A robot charges by driving up to a station whose two sprung contacts press on two metal bars at its rear. This part holds the bars and keeps them apart electrically. Take the middle of the flat mounting face behind it as zero, x across, y up, z outward.

- Bars: 178 × 36 × 3 mm with R3 corners, at y = ±25. Each has countersunk M3 holes at x = −60, 0 and 60. They must stand proud of everything round them.
- The middle screw of each bar is its terminal. It runs through a 6 mm brass sleeve to the back.
- A protection module is held on the back, at y = 0, by two 3.5 mm tapping screws at x = ±26.
- The mount takes 4.2 mm tapping screws at x = ±104, y = ±33.5.
- 48 V and up to 25 A; rain, road dirt and daily pushes from the station.
- 100 a year.

Rain and dirt lie across live metal here, so the body must insulate and take up little water. Acetal does both, mills cleanly and holds an M3 thread. A hundred a year suits milling from plate.

The block is 222 × 90 × 10 mm. Each bar lies in a pocket 2.5 mm deep with 0.3 mm of play all round, and the 3 mm bar stands 0.5 mm proud. Its countersunk screws centre it and take the sideways push; the pocket's edges catch it only if it shifts by those 0.3 mm. Between the pockets 13.4 mm of plastic remains.

The outer screws of each bar go into 3 mm holes that are tapped through the block. The middle ones get 6.2 mm holes, which pass the brass sleeves to the back.

The four mounting holes are 4.5 mm, with 9 mm counterbores 4.5 mm deep that sink the heads below the bars. On the back, two 2.7 mm pilot holes for the module stop at 8 mm, so they never open to the wet front.

The model, in build123d:

```python
"""Contact block."""

from build123d import *

BLOCK_L = 222
BLOCK_H = 90
BLOCK_T = 10
BLOCK_SCREWS = (208, 67)
BAR_L = 178
BAR_H = 36
BAR_PITCH = 50
BAR_SCREW_PITCH = 60
BAR_SINK = 2.5
DIODE_PITCH = 52
SLEEVE = (3.2, 6, 10)
CLEAR = {3: 3.4, 4: 4.5, 5: 5.5, 6: 6.6, 8: 9}
HANGING = (Align.CENTER, Align.CENTER, Align.MAX)
FLIP = Rot(180, 0, 0)


def grid(x_pitch, y_pitch, z=0):
    return [Pos(x * x_pitch / 2, y * y_pitch / 2, z) for x in (-1, 1) for y in (-1, 1)]


def holes(places, d, depth):
    with Locations(*places):
        Cylinder(d / 2, depth, align=HANGING, mode=Mode.SUBTRACT)


SMALL_PILOT = (2.7, 8)
BARS = [Pos(0, s * BAR_PITCH / 2, BLOCK_T - BAR_SINK) for s in (-1, 1)]
BAR_SCREWS = [Pos(k * BAR_SCREW_PITCH, 0, 0) for k in (-1, 0, 1)]
BLOCK_THREADS, BLOCK_BORE = [bar * p for bar in BARS for p in BAR_SCREWS[::2]], (9, 4.5)
DIODE_SCREWS = [Pos(s * DIODE_PITCH / 2, 0, 0) * FLIP for s in (-1, 1)]

with BuildPart() as block:
    with BuildSketch():
        RectangleRounded(BLOCK_L, BLOCK_H, 2)
    extrude(amount=BLOCK_T)
    with BuildSketch(*[Plane(p) for p in BARS]):
        RectangleRounded(BAR_L + 0.6, BAR_H + 0.6, 3.3)
    extrude(amount=BAR_SINK, mode=Mode.SUBTRACT)
    holes(BLOCK_THREADS, 3, BLOCK_T)
    holes(BARS, SLEEVE[1] + 0.2, BLOCK_T)
    holes(grid(*BLOCK_SCREWS, BLOCK_T), CLEAR[4], BLOCK_T)
    holes(grid(*BLOCK_SCREWS, BLOCK_T), *BLOCK_BORE)
    holes(DIODE_SCREWS, *SMALL_PILOT)

result = block.part
```
